Background: a robot's battery pack lies between a metal rail and a servo on each side. It must not rattle or chafe when the robot falls.

Datum: the pack's lower rear edge, x forward, z up.

- Pack: 105 long, 34 wide, 25 mm high, edges rounded to 2 mm, 185 g.
- On each side, 2 mm from the pack, is a 1.5 mm sheet rail from x = -7 to 32.5. Its top rises from z = 8 at the rear end to 22 at x = 9, and is above the pack from x = 17.5 on. A servo follows from x = 41.5 to 80.8, 0.2 mm further out; only the edges of its two flanges, below z = 0.5 and above z = 25.5, reach that far. Between them is a plug socket, from x = 47.75 to 58.25 and z = 12 to 18, whose face lies 0.5 mm further out than the rail.
- The pack is pushed in from behind, along this piece.
- In a fall it presses sideways with up to 19 N.
- The piece is glued in place. Both sides take the same one, so ten are needed a year.

The gap is 2 mm, so the liner is 2 mm foam sheet, laser cut to a plain rectangle and glued to the rail.

It is 84 mm long. It starts 3.5 mm behind the pack, so the pack's rear corner rests on foam and not on the liner's end. It runs on to x = 80.5, where the servo's flanges stop. One strip thus covers the rail, the servo and the open space between them, and the pack has no step to catch on as it slides in.

The height is 24 mm, just short of the pack's top, where the rounded edge would not touch it anyway. Its corners are rounded to 2 mm.

The rail backs about 7 cm² of it, but the pack's middle, at x = 52.5, lies 20 mm ahead of the rail's end and right over the servo's socket. So the socket takes most of a sideways fall: 19 N on its 10.5 x 6 mm gives up to some 300 kPa. That presses soft foam flat for a moment, though what is left still parts the pack from the socket. A firm closed-cell sheet is the better choice. The rectangle fits both sides.

CAD program (FreeCAD, mm):

```python
"""Battery liner, drawn flat: x points forward, with its zero 74.5 mm ahead of the pack's rear edge; y is the height above the pack's bottom, z the thickness."""

import FreeCAD as App
import Part
from FreeCAD import Vector

BATTERY = (105, 34, 25)
BATTERY_PAD = 2
LINER_X = (-78, 6)  # foam between the pack and the rails and hip servos

liner = Part.makeBox(LINER_X[1] - LINER_X[0], BATTERY[2] - 1, BATTERY_PAD, Vector(LINER_X[0], 0, 0))
corners = [e for e in liner.Edges if e.BoundBox.ZLength > BATTERY_PAD / 2]
liner = liner.makeFillet(2, corners)

result = liner
Part.show(result)
```
